The pelvis of our 1.5 kg humanoid is three servo-sized cases side by side: the middle one carries the trunk, the outer two the legs. A part above and an identical one below must tie them together. The cases are empty now; customers may later replace any with a servo.

Datum: the middle case's axis, x backward, y sideways. The outer cases lie at y = 22 and -22 mm. Each case, from its own axis, has places for 2 mm screws at x 11.5, y ±4 and ±8, and at x 28, y ±8; some of the last are 2 mm locating pegs. Later servos have sockets at x 18.5, y ±4.5 for plugs of 6 x 3.4 mm, and a 17 mm disc turning about each axis.

Lugs stand behind x = 30.5 mm. Only 2 mm is free above the case faces, apart from pockets for screw heads.

Standing on one leg puts 15 N on an outer case. Yearly quantity: 2,000.

A flat plate is enough. The two plates lie 30.5 mm apart on the cases, so 15 N at 22 mm gives a pull or push of only 11 N in each. At the weakest line, through a window and a screw hole, that is under 1 MPa. Bending counts for more: the cases stand 1 mm apart, so the plates alone carry the 15 N across from case to case. Even if one plate took it all over the 6 mm between the nearest screw rows, 90 N mm on the 16.5 mm of sheet left beside two holes would give 23 MPa, and 5052-H32 yields at about 160 MPa. The 1.2 mm 5052 sheet is chosen for stiffness and fits the 2 mm gap.

The plate is 64.6 mm long and runs from x = 9.2 to 30.3 mm. Its front edge clears the later servo's disc by 0.7 mm and its rear edge the lugs by 0.2 mm.

Each case gets all six holes, whether a screw, a peg or nothing comes there, so one plate fits above and below. The holes are 2.3 mm: close enough for the pegs to locate the cases. Six windows of 7 x 4.2 mm leave the later servos' sockets open.

Laser cutting makes the outline, 18 holes and windows in one go, with no tool to pay for.

The model, in CadQuery:

```python
"""Waist plate. Ties the three cases of the pelvis together, be they dummies or servos."""

import cadquery as cq

HIP_YAW_Y = 22
MID = 11.5
FAR = 28
HOLE_Y = 8
SOCKETS = [(18.5, 4.5), (18.5, -4.5)]
PLUG_L = 6
PLUG_W = 3.4
SNUG = 2.3  # where a pattern of 2 mm screws clamps a joint's torque; at the laser's least it is ISO 273 fine
SHEET = 1.2
MID_HOLES, FAR_HOLES = ([(x, -HOLE_Y), (x, HOLE_Y)] for x in (MID, FAR))  # a servo's pattern, which the dummy case shares
DUMMY_POSTS = [(MID, -4), (MID, 4)]

PELVIS_Y = (-HIP_YAW_Y, 0, HIP_YAW_Y)


def along_pelvis(points):
    return [(px, py + y) for y in PELVIS_Y for px, py in points]


windows = (
    cq.Workplane("XY")
    .pushPoints(along_pelvis(SOCKETS))
    .box(PLUG_L + 2 * 0.5, PLUG_W + 2 * 0.4, SHEET, centered=(True, True, False))
    .edges("|Z")
    .fillet(0.6)
)

edge = 2.3
plate = (
    cq.Workplane("XY")
    .moveTo((MID + FAR) / 2, 0)
    .rect(FAR - MID + 2 * edge, 2 * (HIP_YAW_Y + HOLE_Y + edge))
    .extrude(SHEET)
    .edges("|Z")
    .fillet(2)
)
holes = (
    cq.Workplane("XY")
    .pushPoints(along_pelvis(MID_HOLES + DUMMY_POSTS + FAR_HOLES))
    .circle(SNUG / 2)
    .extrude(SHEET)
)

result = plate.cut(holes).cut(windows)
```
